A drone's leg plugs into a round socket, and a ball plunger presses on it so that it doesn't rattle. The socket's wall is only 3 mm thick, too little to hold the plunger. Design a piece that holds it, added to the outside of the finished socket.

The socket is 36 mm in outside diameter, with a 4.5 mm clearance hole through its front wall. The plunger is threaded M4 along its 9 mm length and must be adjustable from outside. With its ball pushed back against the leg, its outer end is 24.25 mm from the socket's axis. Wire clips, 2.5 mm thick, snap round the front of the socket 15 mm below and 16 mm above the hole's centre, so stay clear of them.

The only load is the plunger's spring, but the socket shakes in flight and gets wet. 100 a year.

What's missing is thread length, so this is a small block with an M4 hole through it. Its back is hollowed to a radius of 18.1 mm, which leaves 0.1 mm for glue round the 18 mm socket. Bonding suits the light load and puts no more holes in a 3 mm wall. The curved back also keeps the block square to the socket while the glue sets.

The front face is 24 mm from the socket's axis. That gives 5.9 mm of thread, about eight turns, and leaves the plunger's end practically flush, where a key still reaches it. The thread alone wouldn't hold its setting in flight, so the plunger goes in with low-strength thread lock, which a key can still turn; it needs a fresh drop after each adjustment.

The block is 17 mm high, so more than 5 mm is free to the wire on either side. It is 14 mm wide, with 2 mm radii on its front corners. I mill it from 6061 in two set-ups and tap it in a jig. It stays bare, as 6061 stands the wet.

The part in build123d (millimetres):

```python
"""Plunger boss. Its hollow back lies on the socket, whose axis is z."""

import math
from collections import namedtuple
from build123d import *

PLUS_Y = (0, 1, 0)
PITCH = {2.5: 0.45, 3: 0.5, 4: 0.7, 5: 0.8, 6: 1, 8: 0.75}
DRILL_STEP = 25.4 / 64
GLUE_GAP = 0.1
LEG_SOCKET_D = 36
LEG_SPIGOT = 30
PLUNGER_BOSS = (14, 17, 6)


def outline(corners, plane=Plane.XY):
    """A face through (u, v, radius) corners, each rounded with its own radius."""
    points, edges, ends = [Vector(u, v) for u, v, _ in corners], [], []
    for k, (_, _, radius) in enumerate(corners):
        here = points[k]
        back, on = (points[k - 1] - here).normalized(), (points[(k + 1) % len(points)] - here).normalized()
        half = math.acos(back.dot(on)) / 2
        ends.append((here + back * (radius / math.tan(half)), here + (back + on).normalized() * (radius / math.sin(half) - radius), here + on * (radius / math.tan(half))))
    for k, (start, middle, end) in enumerate(ends):
        if corners[k][2]:
            edges.append(Edge.make_three_point_arc(start, middle, end))
        edges.append(Edge.make_line(end, ends[(k + 1) % len(ends)][0]))
    face = Face(Wire(edges))
    return plane * (face if face.normal_at().Z > 0 else -face)


def both(half):
    """The corners of one half, and their mirror images across u = 0."""
    return [*half, *((-u, v, radius) for u, v, radius in reversed(half))]


def facing(at, way):
    """A place whose z points that way."""
    return Plane(origin=tuple(at), z_dir=tuple(way)).location


Bore = namedtuple("Bore", "at along d depth kind blind", defaults=("drill", False))  # kind: drill, ream or tap


def drilled_depth(hole):
    """How deep the drill's full diameter goes."""
    return hole.depth + ({"tap": 3 * PITCH.get(hole.d, 0), "ream": 1, "drill": 0}[hole.kind] if hole.blind else 0)


def drill_size(hole):
    return {"tap": round(hole.d - PITCH.get(hole.d, 0), 2 if hole.d < 3 else 1), "ream": round(hole.d - 0.2, 1) if hole.d < 13 else math.floor((hole.d - 0.2) / DRILL_STEP) * DRILL_STEP, "drill": hole.d}[hole.kind]


def drill(holes):
    """Cuts holes; a blind one ends in the drill's point."""
    tools = []
    for hole in holes:
        pilot, deep = drill_size(hole) / 2, drilled_depth(hole)
        foot = [(pilot, hole.depth)] * (pilot < hole.d / 2) + [(pilot, deep)] * (deep > hole.depth) + [(0, deep + pilot / math.tan(math.radians(59)))]
        profile = [(0, 0), (hole.d / 2, 0), (hole.d / 2, hole.depth), *(foot if hole.blind else [(0, hole.depth)])]
        tools.append(facing(hole.at, hole.along) * Solid.revolve(outline([(r, z, 0) for r, z in profile], Plane.XZ), 360, Axis.Z))
    add(tools, mode=Mode.SUBTRACT)


PLUNGER_FACE = -LEG_SOCKET_D / 2 - PLUNGER_BOSS[2]
PLUNGER_THREAD = Bore((0, PLUNGER_FACE, 0), PLUS_Y, 4, PLUNGER_BOSS[2], "tap")

width, height, _ = PLUNGER_BOSS
with BuildPart() as boss:
    with BuildSketch():
        add(outline(both([(width / 2, PLUNGER_FACE, 2), (width / 2, -LEG_SPIGOT / 2, 0)])))
        Circle(LEG_SOCKET_D / 2 + GLUE_GAP, mode=Mode.SUBTRACT)
    extrude(amount=height / 2, both=True)
    drill([PLUNGER_THREAD])

result = boss.part
```
